Two opposed ropes swing each driven joint of a walking exoskeleton. They pull on this drum, which is also the joint's shaft. Requirements, from the pivot centre, z along the axis:

- Each rope is a loop with two 2.5 mm falls side by side. It pulls at 30 mm radius with up to 4.1 kN.
- Each loop ends round an 8 mm pin along z, at 23 mm radius: one, reached anticlockwise on the +z side, at 32° from +x; the other, reached clockwise on the −z side, at 148°.
- Cheek plates lie on z = ±6 and carry the pins' ends; bore 18 mm, outer radius 33 mm. They take a 6 mm dowel at (0, −22) and M5 screws on a 35 mm circle, at 70° and 240° from one side, 110° and 300° from the other.
- Plain bushes, 18 mm bore, reach from z = ±11.1 to ±19.
- A 6 × 3 mm sensor magnet ends at z = 19 or −19, depending on the joint.
- 400 a year.

Drum and shaft in one piece save a joint that would have to carry the ropes' pull to the bushes. It is turned from 7075-T6 and hard anodised, since journals and lanes both rub.

A rib 1.2 mm thick parts two lanes, and the cheeks close their outer sides. Each lane is 5.4 mm wide for 5 mm of rope. Its floor lies at 28.75 mm radius, which puts the rope's centre at 30.

A pocket milled from each side lets a loop reach its pin. It stands 7.5 mm off the pin's axis, 1 mm clear of the rope, and a 10 mm radius leads the rope up to its lane without a sharp bend.

The pin holes are 7.97 mm, tight here and a slip fit in the cheeks, since the pins are pressed in through the cheeks once the ropes are laid. Pin holes, dowel hole and threads are plugged while the drum is coated: a coat of 0.05 mm, half of it growth, would close the holes by 0.05 mm and make the pins far too tight. The journals are turned to 17.94 mm, which leaves room for the coat and running play. Both ends have a magnet seat, so one drum fits every joint.

The model, in FreeCAD:

```python
"""Rope drum. Each rope has a lane of its own between the rib and a cheek, and its bight lies round a pin that both cheeks carry."""

import math
import FreeCAD as App
import Part
from FreeCAD import Vector

ROPE_D, GROOVE_W = 2.5, 5.4  # a rope is an endless loop, its two falls side by side
DRUM_R = 30
DRUM_W = 12
JOURNAL_D = 18
GROOVE_Z = (DRUM_W - GROOVE_W) / 2
DRUM_PCD, DRUM_SCREWS, DRUM_DOWEL = 35, (70, 240), (0, -22)
ANCHOR_R = 23
ANCHOR_SEAT = 7.97
ANCHOR_ANGLES = {1: 32, -1: 148}
EYE_POCKET = [(40, 7.5), (15.5, 7.5, 7.5), (15.5, -25.2, 10), (-12, -34), (40, -40)]  # x through the pin: room for the rope's bight, and a round ramp up to its lane


def sin(degrees):
    return math.sin(math.radians(degrees))


def cos(degrees):
    return math.cos(math.radians(degrees))


def polar(radius, angle):
    return radius * cos(angle), radius * sin(angle)


def bolt_circle(diameter, angles):
    return [polar(diameter / 2, a) for a in angles]


def both_sides(points):
    return [*points, *((-x, y) for x, y in reversed(points))]


def outline(corners, z=0):
    """The face inside the corners."""
    points, bits = [Vector(c[0], c[1], z) for c in corners], []
    for k, (corner, p) in enumerate(zip(corners, points)):
        if len(corner) < 3:
            bits.append((p, None, p))
            continue
        a, b = (points[k - 1] - p).normalize(), (points[(k + 1) % len(points)] - p).normalize()
        half = a.getAngle(b) / 2
        reach = corner[2] / math.tan(half)
        bits.append((p + a * reach, p + (a + b).normalize() * (corner[2] / math.sin(half) - corner[2]), p + b * reach))
    edges = []
    for (start, middle, end), (onward, _, _) in zip(bits, bits[1:] + bits[:1]):
        if middle is not None:
            edges.append(Part.Arc(start, middle, end).toShape())
        if (onward - end).Length > 1e-6:
            edges.append(Part.LineSegment(end, onward).toShape())
    return Part.Face(Part.Wire(edges))


def turned(profile):
    points = [Vector(x, 0, z) for x, z in profile]
    face = Part.Face(Part.makePolygon(points + points[:1]))
    return face.revolve(Vector(0, 0, 0), Vector(0, 0, 1), 360)


def drilled(points, diameter):
    """Cutters for holes through the drum's width."""
    return [Part.makeCylinder(diameter / 2, DRUM_W, Vector(x, y, -DRUM_W / 2)) for x, y in points]


def seated(point, diameter, lead=0.4):
    """Cutters for a fitted hole with a lead-in."""
    mouth = Part.makeCone(diameter / 2, diameter / 2 + lead, lead, Vector(point[0], point[1], DRUM_W / 2 - lead))
    return [*drilled([point], diameter), mouth]


def drum_profile():
    face, journal, floor, rib = DRUM_W / 2, JOURNAL_D / 2 - 0.03, DRUM_R - ROPE_D / 2, DRUM_W / 2 - GROOVE_W
    half = [(32, rib - 0.3), (31.7, rib), (floor + 0.6, rib), (floor, rib + 0.6), (floor, face), (journal, face), (journal, 18), (journal - 1, 19), (3.05, 19), (3.05, 16), (0, 16)]
    return [*((x, -z) for x, z in reversed(half)), *half]


def anchor_pins():
    return [polar(ANCHOR_R, angle) for angle in ANCHOR_ANGLES.values()]


drum = turned(drum_profile())

low = GROOVE_Z - GROOVE_W / 2
pocket = outline(EYE_POCKET, low).extrude(Vector(0, 0, DRUM_W / 2 - low))
for side in (0, 180):
    turn = App.Rotation(Vector(0, 1, 0), side) * App.Rotation(Vector(0, 0, 1), ANCHOR_ANGLES[1])
    drum = drum.cut(pocket.transformed(App.Placement(Vector(0, 0, 0), turn).toMatrix()))

holes = drilled(both_sides(bolt_circle(DRUM_PCD, DRUM_SCREWS)), 5)
holes += drilled(anchor_pins(), ANCHOR_SEAT)  # tight here, a slip fit in the cheeks, which lead the pin in
holes += seated(DRUM_DOWEL, 6)
for hole in holes:
    drum = drum.cut(hole)

result = drum.removeSplitter()
Part.show(result)
```
